One stud fixes a swivelling caster to a robot's chassis plate and serves as its swivel pin. Heights count from the plate's underside, in mm.

Above: the plate is 3 mm acrylic with an 8.4 hole. A standard M8 nut, 6.8 high and 13 across flats, clamps it at 1 N m.

Below, from the top down:
- a race cup with an 8.2 hole, whose back bears upward at -3.5
- 2.5 balls
- a fork, 1.2 thick, with an 8.3 hole
- more balls
- a second cup, 0.6 thick with a 5.2 hole, whose upper face must stay at -10.6

The stud has to hold this stack together for good. The caster's wheel runs below, so nothing may reach lower than -15.

The worst load is 7 N on the wheel, which touches the floor 40 below the plate and 14 off the swivel axis. Dry indoor use, 5,000 a year.

Thread, flange, pin and closing rivet all lie on one axis, so the stud is headed from soft C10C steel, its thread is rolled and it is zinc plated. The same soft steel lets the tail be peened.

The M8 thread stands 15 mm above the plate's underside, 5.2 mm beyond the nut. Below it a hexagon collar, 13 mm across flats and 3.5 mm thick, takes a thin 13 mm spanner, at most 3.5 mm thick. An ordinary one, about 6 mm thick, fits the nut but not the collar, because the upper cup right below is 14.8 mm across. The collar also spreads the clamp force: about 600 N at 1 N m, over some 90 mm², is 7 MPa on the acrylic.

The swivel pin is 8 mm thick down to -10.6 mm. There it steps to a 5 mm tail, and the shoulder sets the lower cup's height, whatever the riveting force. The tail is peened to a head 7.5 mm across and 1.2 mm high, which ends at -12.4 mm.

A side force of half the load, together with the load's own offset, gives at most 3.5 x 40 + 7 x 14 = 238 N mm, about 9 MPa in the thread's core.

CAD program (FreeCAD, mm):

```python
"""Caster stud."""

import math

import FreeCAD as App
import Part
from FreeCAD import Vector

STUD_D, STUD_L, STUD_PITCH, STUD_BLANK = 8, 15, 1.25, 7.2  # M8
COLLAR_AF = 13
COLLAR_H = 3.5
KING_D, KING_TAIL, KING_HEAD, KING_HEAD_H = 8, 5, 7.5, 1.2
BALL_D = 2.5
RACE_PLAY = 0.02
SWIVEL_PLAY = 0.3
CUP_T = 0.6
FORK_T = 1.2
CROWN_TOP = -(COLLAR_H + CUP_T + BALL_D + RACE_PLAY)
LOWER_RACE = CROWN_TOP - FORK_T - BALL_D - SWIVEL_PLAY


def caster_stud(tail):
    """The stud with a given end under its king pin."""
    top = Part.makeCylinder(STUD_D / 2, STUD_L - STUD_PITCH, Vector(0, 0, STUD_PITCH))
    top = top.makeChamfer(0.8, [e for e in top.Edges if e.CenterOfMass.z > STUD_L - 0.01])
    blank = Part.makeCylinder(STUD_BLANK / 2, STUD_PITCH)

    corner_r = COLLAR_AF / 2 / math.cos(math.radians(30))
    corners = [
        Vector(corner_r * math.cos(math.radians(60 * i)), corner_r * math.sin(math.radians(60 * i)), -COLLAR_H)
        for i in range(6)
    ]
    collar = Part.Face(Part.makePolygon(corners + corners[:1])).extrude(Vector(0, 0, COLLAR_H))

    king = Part.makeCylinder(KING_D / 2, -COLLAR_H - LOWER_RACE, Vector(0, 0, LOWER_RACE))
    return collar.multiFuse([blank, top, king, tail]).removeSplitter()


seat = LOWER_RACE - CUP_T

neck = Part.makeCylinder(KING_TAIL / 2, CUP_T, Vector(0, 0, seat))
head = Part.makeCylinder(KING_HEAD / 2, KING_HEAD_H, Vector(0, 0, seat - KING_HEAD_H))
head = head.makeFillet(0.6, [e for e in head.Edges if e.CenterOfMass.z < seat - KING_HEAD_H + 0.01])

result = caster_stud(neck.fuse(head))
Part.show(result)
```
